- Last shaft of a camera jib's drive: takes torque from a gear sector to the arm. 16 N m, 24 N m peak, both ways.
- Distances run along the axis from the arm's centreline toward the drive.
- Arm: a 17 mm bore from -10 to 22. At 4, a shoulder screw 6 x 10 with M5 thread comes in radially; its shoulder ends 3.5 mm from the axis.
- Bearings: 17 x 26 x 5 mm, at 27 to 32 and 64 to 69; inner rings 19.9 mm outside. Leave some end float.
- Sector: steel, 20 mm bore, from 33 to 45. M3 threads and 3 mm dowels on a 13 mm radius: dowels at 0 and 180 degrees from its middle, threads at 60 and 120 to either side. Its middle stands 105 degrees clockwise from the shoulder screw, seen from the arm.
- Angle sensor: reads a magnet, 6 x 2.5 mm, whose face lies at 85.5.
- 1,000 a year; keep it light.

The shaft is turned from 7075-T6. It weighs about 65 g, where steel would weigh nearly three times as much, and 24 N m twist its 17 mm section with only 25 MPa before the cross hole's notch effect.

The sector slides on from the arm's end, onto a 19.97 mm pilot and against a flange 32 mm across and 5 mm thick. Four screws clamp it. Two dowels carry the torque: 24 N m over 26 mm is 923 N each, or 62 MPa on the flange. Their holes are reamed last, through flange and sector together, so no play remains.

The shoulder screw enters a reamed 6 mm hole with an M5 thread beyond it. Bearing journals are 16.99 mm, and the shoulders stand 0.3 mm short of each bearing, so heat can't jam them. Behind the rear bearing the shaft narrows to a 10 mm post, with a pocket 1.5 mm deep for the magnet.

The model, in build123d:

```python
"""Output shaft."""

import math
from build123d import *

FIT = 0.03  # comes off a shaft that slides into a reamed hole
DOWEL_GRIP = 0.02  # comes off the reamer where a bought m6 dowel is pressed in
SLIP, END_FLOAT = 0.01, 0.3  # a gearbox shaft is g6 in its bearings, and each shoulder stands this far short of its bearing
CLEAR = {3: 3.4, 4: 4.5, 5: 5.5, 6: 6.6, 8: 9}
TAIL_BEARING = (17, 26, 5, 19.9)  # 6803
OUTPUT_Y0, CROSS_Y, CROSS_SEAT, CROSS_D, CROSS_L = -9, 4, 13.5, 6, 10
DECK_Y = 32
PLATE_Y0 = 64
DRIVE_BEARING_Y = DECK_Y - TAIL_BEARING[2]
SECTOR_ANGLE = -105
SECTOR_Y = (33, 45)
SECTOR_BORE = 20
FLANGE_D, FLANGE_T, FLANGE_HOLES_R, FLANGE_SCREWS, FLANGE_DOWELS, FLANGE_DOWEL = 32, 5, 13, (60, 120, 240, 300), (0, 180), (3, 12)
MAGNET, MAGNET_Y, MAGNET_SUNK, MAGNET_POST_D = (6, 2.5), 83, 1.5, 10
DOWN = (Align.CENTER, Align.CENTER, Align.MAX)
X = Vector(1, 0, 0)


def facing(x, y, z, way):
    """A place whose z points along way: the mouth of a hole, or the seat of a screw."""
    return Plane((x, y, z), z_dir=way).location


def polar(r, angle, about=(0, 0)):
    return about[0] + r * math.cos(math.radians(angle)), about[1] + r * math.sin(math.radians(angle))


def nearest(shapes, *points):
    return [min(shapes, key=lambda s: math.dist(tuple(s.center())[: len(p)], p)) for p in points]


def turned(*outline):
    """Revolves a half section about z. A corner is (diameter, z), with a third number for a chamfer (positive) or a radius (negative)."""
    with BuildSketch(Plane.XZ) as half:
        Polygon(*[(p[0] / 2, p[1]) for p in outline], align=None)
        for d, z, edge in (p for p in outline if len(p) == 3):
            (chamfer if edge > 0 else fillet)(nearest(half.vertices(), (d / 2, z)), abs(edge))
    revolve(half.sketch, axis=Axis.Z)


def bore(d, depth, lead_in=0):
    Cylinder(d / 2, depth, align=DOWN, mode=Mode.SUBTRACT)
    if lead_in:
        Cone(d / 2, d / 2 + lead_in, lead_in, align=DOWN, mode=Mode.SUBTRACT)


def output_shaft_blank():
    """The shaft as turned, with a flange for the sector and a post for the angle sensor's magnet."""
    d, pilot, shoulder, flange = TAIL_BEARING[0], SECTOR_BORE - FIT, TAIL_BEARING[3] - 0.2, SECTOR_Y[1]
    front, rear, end, top = DECK_Y + END_FLOAT, PLATE_Y0 - END_FLOAT, PLATE_Y0 + TAIL_BEARING[2], MAGNET_Y + MAGNET_SUNK
    with BuildPart() as shaft:
        turned((0, OUTPUT_Y0), (d - FIT, OUTPUT_Y0, 0.6), (d - FIT, DRIVE_BEARING_Y - 2), (d - SLIP, DRIVE_BEARING_Y - 1), (d - SLIP, front), (pilot, front, 0.3), (pilot, flange),
               (FLANGE_D, flange), (FLANGE_D, flange + FLANGE_T), (shoulder, flange + FLANGE_T), (shoulder, rear), (d - SLIP, rear), (d - SLIP, end, 0.8), (MAGNET_POST_D, end), (MAGNET_POST_D, top, 0.5), (0, top))
        with Locations((0, 0, top)):
            bore(MAGNET[0] + 0.05, MAGNET_SUNK)
    return shaft.part


with BuildPart() as shaft:
    add(output_shaft_blank())
    for angles, d in ((FLANGE_SCREWS, CLEAR[3]), (FLANGE_DOWELS, FLANGE_DOWEL[0] - DOWEL_GRIP)):
        with Locations(*[(*polar(FLANGE_HOLES_R, a - SECTOR_ANGLE), SECTOR_Y[1] + FLANGE_T) for a in angles]):
            bore(d, FLANGE_T)
    with Locations(facing(CROSS_SEAT, 0, CROSS_Y, X)):
        bore(CROSS_D, CROSS_L + 1)
        bore(CROSS_D - 0.2, CROSS_L + 1.5)  # drilled beyond the reamer
        with Locations((0, 0, -CROSS_L - 1.5)):
            Cone(0, CROSS_D / 2 - 0.1, 1.05, align=DOWN, mode=Mode.SUBTRACT)
        bore(5, 2 * CROSS_SEAT)

result = shaft.part
```
